Wanted: the soft seal round the fixed wedge of a pneumatic vane motor. It must hold up to 8 bar from either side, with little drag, since the motor gives only 2.1 N m at its lowest pressure.

Datum: chamber axis at mid-length. The chamber is 58 mm in diameter, 25 mm long, with R2 corners at the outer wall. A hub of 26.4 mm mean diameter turns under the seal through 270 degrees at up to 1,080 degrees/s. It is hard over its middle 21 mm, where its draft takes it from 26.6 to 26.2 mm, and a soft TPU ring lies flush with it at each end. The rigid nylon core spans 15 to 26.8 mm from the axis, is 21 mm long, and widens outward from 6.6 to 9.2 mm. Two 3 mm pins leave its ends at 18.5 and 23.5 mm from the axis. The seal must stay on the core without separate fasteners. Grease is applied once, at assembly, from -10 to 60 °C. 1,200 a year.

Overmoulding answers the fixing: TPU of 80 Shore A is injected round the core and its pins as a closed frame. The pins key only the frame's two end pieces. On the long piece at the outer wall 8 bar pushes sideways with 0.8 x 2.2 = 1.8 N per mm, and only its bond to the core, 4.6 mm wide, resists, at 0.4 MPa. The TPU must therefore be a grade made to bond to the core's nylon; one that merely shrinks on would be pushed aside.

A solid edge pressed against hub and walls would drag all the time. Instead, two thin lips run round the whole frame, 7 mm apart over their outer edges, each leaning to its own side. The walls bend each lip by 0.25 mm, enough to close it at low pressure, and the drafted hub by 0.36 mm at its thick end but only 0.14 mm at its thin end. There the pins' play of 0.05 mm in their holes and the hub's of 0.06 mm on its shaft can leave 0.14 - 0.05 - 0.06 = 0.03 mm, less than a moulding's tolerance. The first seals must therefore be tried for leaks at the motor's lowest pressure; if they leak at the thin end, the mould is cut 0.1 mm deeper along the lips' hub edges. The lip is 0.5 mm thick at its tip, and air gets under it, so it presses harder as the pressure rises.

Between the lips a valley stays 0.7 mm clear of the walls and at least 0.59 mm clear of the hub. It saves friction, holds grease, and gives the gate and parting line a place where they cannot leak. The outer corners follow the chamber's R2.

CAD program (FreeCAD, mm):

```python
"""Wedge seal. Its lips stand still on the chamber's walls and slide on the vane's hub. It is moulded round the core and its pins."""

from math import cos, hypot, radians, sqrt, tan

import FreeCAD as App
import Part
from FreeCAD import Vector

DRAFT = 0.6
DOWEL_D = 3
CHAMBER_D = 58
CHAMBER_L = 25
CHAMBER_BLEND = 2
HUB_R = 13.2
SEAL_HIGH = 2
BLADE_R = 26.8
LIP_BEND, LIP_HALF, LIP_LAND, LIP_TIP = 0.25, 3.5, 0.4, 0.5  # a lip is bent aside so far, and the air under it presses it on
VALLEY_HALF, VALLEY_GAP, LIP_ROOT_HALF, LIP_ROOT_GAP = 1.6, 0.7, 2.3, 1.1
WEDGE_IN, WEDGE_NARROW, WEDGE_BROAD = 15, 3.3, 4.6
WEDGE_PINS = [(0, 18.5), (0, 23.5)]


def both_sides(points):
    return points + [(-u, v) for u, v in reversed(points)]


BLADE_L = CHAMBER_L - 2 * SEAL_HIGH
LIP_FACE = [(0, VALLEY_GAP), (VALLEY_HALF, VALLEY_GAP), (LIP_HALF - LIP_LAND, -LIP_BEND), (LIP_HALF, -LIP_BEND)]  # x, and gap to the wall
LIP_UNDERSIDE = [(LIP_ROOT_HALF, LIP_ROOT_GAP), (LIP_HALF, LIP_TIP - LIP_BEND)]


def chamber_reach(x, gap, hub):
    return [sqrt(r ** 2 - x ** 2) for r in (hub + gap, CHAMBER_D / 2 - gap)]


def chamber_section(x, gap, hub):
    """The room above a hub of that radius, cut at x beside the axis, less a gap all round."""
    low, high = chamber_reach(x, gap, hub)
    half = CHAMBER_L / 2 - gap
    blend = CHAMBER_BLEND - gap
    y, z = high - blend, half - blend  # centre of the upper blend
    bulge = blend * cos(radians(45))
    a, b = Vector(x, low, -half), Vector(x, y, -half)
    c, d = Vector(x, high, -z), Vector(x, high, z)
    e, f = Vector(x, y, half), Vector(x, low, half)
    return Part.Wire([
        Part.LineSegment(a, b).toShape(),
        Part.Arc(b, Vector(x, y + bulge, -z - bulge), c).toShape(),
        Part.LineSegment(c, d).toShape(),
        Part.Arc(d, Vector(x, y + bulge, z + bulge), e).toShape(),
        Part.LineSegment(e, f).toShape(),
        Part.LineSegment(f, a).toShape(),
    ])


def valley_side(z, hub):
    """The flat end of the valley, in one piece from lip to lip."""
    inner, outer = [], []
    for x in (-VALLEY_HALF, 0, VALLEY_HALF):
        low, high = chamber_reach(x, VALLEY_GAP, hub)
        inner.append(Vector(x, low, z))
        outer.append(Vector(x, high - (CHAMBER_BLEND - VALLEY_GAP), z))
    points = inner + outer[::-1]
    return Part.Face(Part.makePolygon(points + points[:1]))


def lipped_plate(hub):
    """Two thin lips run round its edge, each leaning toward its own side of the chamber. The valley between them touches nothing."""
    stations = [(-x, gap) for x, gap in reversed(LIP_FACE[1:])] + LIP_FACE
    body = Part.makeLoft([chamber_section(x, gap, hub) for x, gap in stations], True, True)
    valley_z = CHAMBER_L / 2 - VALLEY_GAP
    faces = [f for f in body.Faces if abs(abs(f.CenterOfMass.z) - valley_z) > 1e-3]
    faces += [valley_side(z, hub) for z in (-valley_z, valley_z)]
    shell = Part.makeShell(faces)
    shell.sewShape()
    plate = Part.makeSolid(shell)

    underside = Part.makeLoft([chamber_section(x, gap, hub) for x, gap in LIP_UNDERSIDE], True, True)
    plate = plate.cut(underside)
    return plate.cut(underside.mirror(Vector(0, 0, 0), Vector(1, 0, 0)))


def wedge_outline(z):
    """The wedge at height z, drawn in by the draft."""
    inset = abs(z) * tan(radians(DRAFT))
    slope = (WEDGE_BROAD - WEDGE_NARROW) / (BLADE_R - WEDGE_IN)
    shift = inset * hypot(1, slope)
    points = both_sides([
        (WEDGE_NARROW + slope * inset - shift, WEDGE_IN + inset),
        (WEDGE_BROAD - slope * inset - shift, BLADE_R - inset),
    ])
    return Part.makePolygon([Vector(x, y, z) for x, y in points + points[:1]])


seal = lipped_plate(HUB_R)
seal = seal.cut(Part.makeLoft([wedge_outline(z) for z in (-BLADE_L / 2, 0, BLADE_L / 2)], True, True))
for x, y in WEDGE_PINS:
    seal = seal.cut(Part.makeCylinder(DOWEL_D / 2, CHAMBER_L, Vector(x, y, -CHAMBER_L / 2)))

result = seal
Part.show(result)
```
